Lower half of a tracked toy's chassis. Datum: ground z = 0, centreline x = 0, midway between axles y = 0 (rear positive), mm.

- Upper half meets it at z 35; four 2.6 screws from below at (±26.5, ±61).
- Drive housings stand outside x ±33, from y −69 to 76. Their lugs, 2.4 thick, lie on z 35 over y ±52 to ±66, with 2.55 holes at (±21.4, ±61). They must hang there unaided during assembly.
- Battery pack needs an opening x ±30, y −55.2 to 18.8, with a 10 wide extension to y 31.8. Its screws enter from above at (8, −59) and (±14, 35), seat z 32.4.
- Two blade arms, 10.6 wide, underside z 22 (both at the screws; each face tapers by 0.6° rearward), enter the front at x ±24, y −97 to −72; screws at y −91. Each presses with up to 173 N at its screw and 128 N at y −74.5, up or down. Ribs on the blade's back bear on the nose's front at x ±15.7 and ±32.2.
- A speaker at (0, 55) sounds downward.
- Stay above z 15.
- 50,000 a year.

The part is an open tray with many upright features, so I mould it in ABS with 1.6 mm walls and 2° of draft on the sides. Its floor is at z 18.5.

The blade sets the nose. Webs stand on both sides of each arm, a cross wall closes them behind, and a rib under each heel takes the 128 N when it acts downward. Without these the thin floor would carry it in bending.

Screw wells rise from the floor to the clamped faces, so the heads are sunk and 14 mm screws reach. Webs tie the four corner wells to the side walls. Beside each of these four stands a pointed 2.4 mm dowel, on which a drive housing hangs while the chassis is open.

Three bosses take the battery pack. A cross rib ends in two horns that locate the upper half. Six slots, 34 × 2 mm, let the speaker sound through.

The part in FreeCAD (millimetres):

```python
"""Chassis bottom."""

import math
import FreeCAD as App
import Part
from FreeCAD import Vector

UP = Vector(0, 0, 1)
DOWN = Vector(0, 0, -1)
WALL = 1.6
SKIN = 1.8
DRAFT, CORE_DRAFT = 1.0, 0.6
PLAY = 0.2
PILOT, CLEAR, BOSS_D, WELL_D, WELL_WALL = 2.1, 2.9, 5.4, 5.8, 1.4
POD_IN = 33
LUG_T = 2.4
LUG_DOWEL_X, DOWEL_D = 21.4, 2.4  # a drive hangs on two dowels and leans on two pads until the chassis is closed
FLOOR_Z = 18.5
SPLIT_Z = 35
NOSE_X, NOSE_Y, NOSE_BACK, TAIL_Y, CHASSIS_DRAFT = 46, -97, -69.5, 78, 2
CHASSIS_SCREWS = [(x, y) for x in (-26.5, 26.5) for y in (-61, 61)]
BLADE_SCREWS = [(x, -91) for x in (-24, 24)]
NOSE_WEBS = (15.7, 32.2)  # on both sides of each arm; the blade's shoulders bear in line with them
POD_PAD_W = 8
ARM_W = 10.6
ARM_Z = 22
ARM_HEEL = -74.5
SPEAKER_Y = 55
FLOOR_GRILLE = (34,) * 6
GRILLE_SLOT = 2
GRILLE_PITCH = 3.8
PACK_Y, PACK_Z, PACK_H = -15, 17, 15.4
CELL_L = 50.3
CELL_PITCH = 16
CELL_SPRING_L = 4.4
CONTACT_T = 0.4
DIMPLE_H = 0.6
CONTACT_X = (CELL_L + CELL_SPRING_L + DIMPLE_H) / 2
BAY_X, BAY_Y = CONTACT_X + CONTACT_T, 2 * CELL_PITCH
PACK_X, PACK_END, PACK_TOE = BAY_X + SKIN, BAY_Y + WALL, -40
PACK_EARS = [(8, -44), (-14, 50), (14, 50)]


def slope(angle):
    return math.tan(math.radians(angle))


def both_sides(half):
    """A symmetric outline from its half with x > 0."""
    return [*half, *((-x, y) for x, y in reversed(half) if x)]


def oblong(x0, x1, y0, y1):
    return [(x0, y0), (x1, y0), (x1, y1), (x0, y1)]


def outline(points, z):
    """A closed polygon at height z."""
    return Part.makePolygon([Vector(x, y, z) for x, y in [*points, points[0]]])


def drafted(shape, start, end, draft=DRAFT):
    """An oblong drawn at height start and extruded to end, narrowing by the draft."""
    (x0, y0), (x1, y1) = shape[0], shape[2]
    loss = abs(end - start) * slope(draft)
    narrowed = oblong(x0 + loss, x1 - loss, y0 + loss, y1 - loss)
    return Part.makeLoft([outline(shape, start), outline(narrowed, end)], True, True)


def peg(at, d, length, way=UP, draft=0.0):
    """A round feature of diameter d at its start, which widens along its way by the draft."""
    if draft:
        return Part.makeCone(d / 2, d / 2 + length * slope(draft), length, at, way)
    return Part.makeCylinder(d / 2, length, at, way)


def boss(tip, length, way):
    """A screw boss, from its tip to its root."""
    return peg(tip, BOSS_D, length, way, CORE_DRAFT)


def pilot(mouth, depth, way):
    """The cored hole of a thread-forming screw, with its lead-in."""
    return peg(mouth, PILOT + 0.1, depth, way, -CORE_DRAFT).fuse(peg(mouth, PILOT + 0.7, 0.4, way, -45))


def well(tip, length, way):
    """The outside of a screw well, from the face that is clamped to its root."""
    return peg(tip, WELL_D + 2 * WELL_WALL, length, way, CORE_DRAFT)


def well_bore(tip, length, way, floor=WELL_WALL):
    """The room for screw and driver in a well."""
    return peg(tip + way * floor, WELL_D, length - floor, way, CORE_DRAFT).fuse(peg(tip, CLEAR, floor, way))


def mirrored(shapes):
    return [*shapes, *(shape.mirror(Vector(0, 0, 0), Vector(1, 0, 0)) for shape in shapes)]


LUGS = [(x, y) for x, y in CHASSIS_SCREWS if x > 0]


def chassis_plan(inset, z):
    """The chassis outline with rounded corners at height z, set in by inset."""
    points = both_sides([
        (NOSE_X - inset, NOSE_Y + inset),
        (NOSE_X - inset, NOSE_BACK - inset),
        (POD_IN - inset, NOSE_BACK - inset),
        (POD_IN - inset, TAIL_Y - inset),
    ])
    corners = [Vector(x, y, z) for x, y in points]
    arcs = []
    for i, p in enumerate(corners):
        inner = abs(abs(p.x) - POD_IN + inset) < 0.01 and p.y < 0
        r = 0.5 + inset if inner else 4 - inset
        u = (corners[i - 1] - p).normalize()
        v = (corners[(i + 1) % len(corners)] - p).normalize()
        middle = p + (u + v) * (r * (1 - math.sqrt(0.5)))
        arcs.append((p + u * r, middle, p + v * r))
    edges = []
    for i, arc in enumerate(arcs):
        edges.append(Part.Arc(*arc).toShape())
        edges.append(Part.LineSegment(arc[2], arcs[(i + 1) % len(arcs)][0]).toShape())
    return Part.Wire(edges)


def chassis_tray(inset=0.0):
    end = FLOOR_Z + inset
    loss = (SPLIT_Z - end) * slope(CHASSIS_DRAFT)
    tray = Part.makeLoft([chassis_plan(inset, SPLIT_Z), chassis_plan(inset + loss, end)], True, True)
    if inset:
        return tray
    return tray.makeFillet(1.5, [e for e in tray.Edges if e.CenterOfMass.z < FLOOR_Z + 0.01])


def pack_opening():
    x, y = PACK_X + PLAY, PACK_END + PLAY
    return [(px, PACK_Y + py) for px, py in both_sides([(x, PACK_TOE - PLAY), (x, y), (5, y), (5, y + 13)])]


def arm_notch(x):
    return drafted(oblong(x - ARM_W / 2 - 0.5, x + ARM_W / 2 + 0.5, NOSE_Y - 3, NOSE_Y + 2.5), SPLIT_Z + 0.01, ARM_Z - 0.1)


def chassis_wells():
    """The tips of the chassis bottom's screw wells."""
    return [Vector(x, y, SPLIT_Z) for x, y in CHASSIS_SCREWS] + [Vector(x, y, ARM_Z) for x, y in BLADE_SCREWS]


def grille(lengths, z0, z1):
    """The slots under the speaker."""
    slots = []
    r = GRILLE_SLOT / 2
    for k, length in enumerate(lengths):
        y = SPEAKER_Y + (k - (len(lengths) - 1) / 2) * GRILLE_PITCH
        x = length / 2 - r
        wire = Part.Wire([
            Part.LineSegment(Vector(-x, y - r, z0), Vector(x, y - r, z0)).toShape(),
            Part.Arc(Vector(x, y - r, z0), Vector(x + r, y, z0), Vector(x, y + r, z0)).toShape(),
            Part.LineSegment(Vector(x, y + r, z0), Vector(-x, y + r, z0)).toShape(),
            Part.Arc(Vector(-x, y + r, z0), Vector(-x - r, y, z0), Vector(-x, y - r, z0)).toShape(),
        ])
        slots.append(Part.Face(wire).extrude(Vector(0, 0, z1 - z0)))
    return slots


def arm_loss(y):
    """What the draft has taken off each face of a blade arm at y, counted from its screw."""
    return (y - BLADE_SCREWS[0][1]) * slope(CORE_DRAFT)


def nose_webs():
    """A cross wall behind the blade's arms, webs beside them, and a rib under each heel."""
    walls = [oblong(-POD_IN, POD_IN, NOSE_BACK - 1.7, NOSE_BACK - 0.4), *(oblong(side * x - 0.65, side * x + 0.65, NOSE_Y, NOSE_BACK - 1) for x in NOSE_WEBS for side in (-1, 1))]
    heels = mirrored([drafted(oblong(*NOSE_WEBS, ARM_HEEL - 0.8, ARM_HEEL + 0.8), ARM_Z + arm_loss(ARM_HEEL) - 0.03, FLOOR_Z + 1, 0)])
    room = chassis_tray(WALL / 2)
    return [drafted(wall, SPLIT_Z, FLOOR_Z + 1, -CORE_DRAFT).common(room) for wall in walls] + heels


def dowel(at, d, length):
    """An upright locating pin with a pointed end."""
    shank = Part.makeCone(d / 2, d / 2 - 0.02, length - 0.8, at)
    point = Part.makeCone(d / 2 - 0.02, d / 2 - 0.45, 0.8, at + UP * (length - 0.8))
    return shank.fuse(point)


part = chassis_tray()
part = part.fuse([drafted(oblong(-POD_IN, POD_IN, y - POD_PAD_W / 2, y + POD_PAD_W / 2), SPLIT_Z, FLOOR_Z + 2.5, CORE_DRAFT) for _, y in LUGS])
part = part.cut(chassis_tray(WALL))

# each well's seam is turned to where it runs into a wall
part = part.fuse([well(tip, tip.z - FLOOR_Z - 1, DOWN).rotated(tip, UP, 90 if tip.z == ARM_Z else 0) for tip in chassis_wells()])
part = part.fuse(nose_webs())
room = chassis_tray(WALL / 2)
part = part.fuse(mirrored([drafted(oblong(x, POD_IN, y - 3.4, y + 3.4), SPLIT_Z, FLOOR_Z + 1, -CORE_DRAFT).common(room) for x, y in LUGS]))  # webs from the wells to the wall

posts = []
for x in (-LUG_DOWEL_X, LUG_DOWEL_X):
    for _, y in LUGS:
        at = Vector(x, y, SPLIT_Z)
        post = peg(at, DOWEL_D + 0.6, SPLIT_Z - FLOOR_Z - 1, DOWN, CORE_DRAFT)
        posts.append(post.rotated(at, UP, 180 if x > 0 else 0))  # seam towards the well
dowels = mirrored([dowel(Vector(LUG_DOWEL_X, y, SPLIT_Z), DOWEL_D, LUG_T + 1.2) for _, y in LUGS])
part = part.fuse(posts + dowels)
part = part.cut([well_bore(tip, tip.z - FLOOR_Z, DOWN) for tip in chassis_wells()])

for x, y in PACK_EARS:
    tip = Vector(x, PACK_Y + y, PACK_Z + PACK_H)
    part = part.fuse(boss(tip, tip.z - FLOOR_Z - 1, DOWN))
    part = part.cut(pilot(tip, tip.z - FLOOR_Z - WALL, DOWN))

part = part.fuse(drafted(oblong(-POD_IN + 2, POD_IN - 2, 41.3, 42.7), FLOOR_Z + 1, FLOOR_Z + 7, CORE_DRAFT))  # a cross rib, whose horns locate the chassis top
part = part.fuse(mirrored([
    drafted(oblong(POD_IN - 6, POD_IN - 1.2, 41, 43), FLOOR_Z + 1, SPLIT_Z, CORE_DRAFT),
    drafted(oblong(POD_IN - 5.5, POD_IN - WALL - 0.15, 41.3, 42.7), SPLIT_Z, SPLIT_Z + 2.5, 5),
]))

opening = Part.Face(outline(pack_opening(), FLOOR_Z - 1)).extrude(Vector(0, 0, WALL + 1.01))
part = part.cut([opening, *grille(FLOOR_GRILLE, FLOOR_Z - 1, FLOOR_Z + WALL + 1)])
part = part.cut([arm_notch(x) for x, _ in BLADE_SCREWS])

result = part.removeSplitter()
Part.show(result)
```
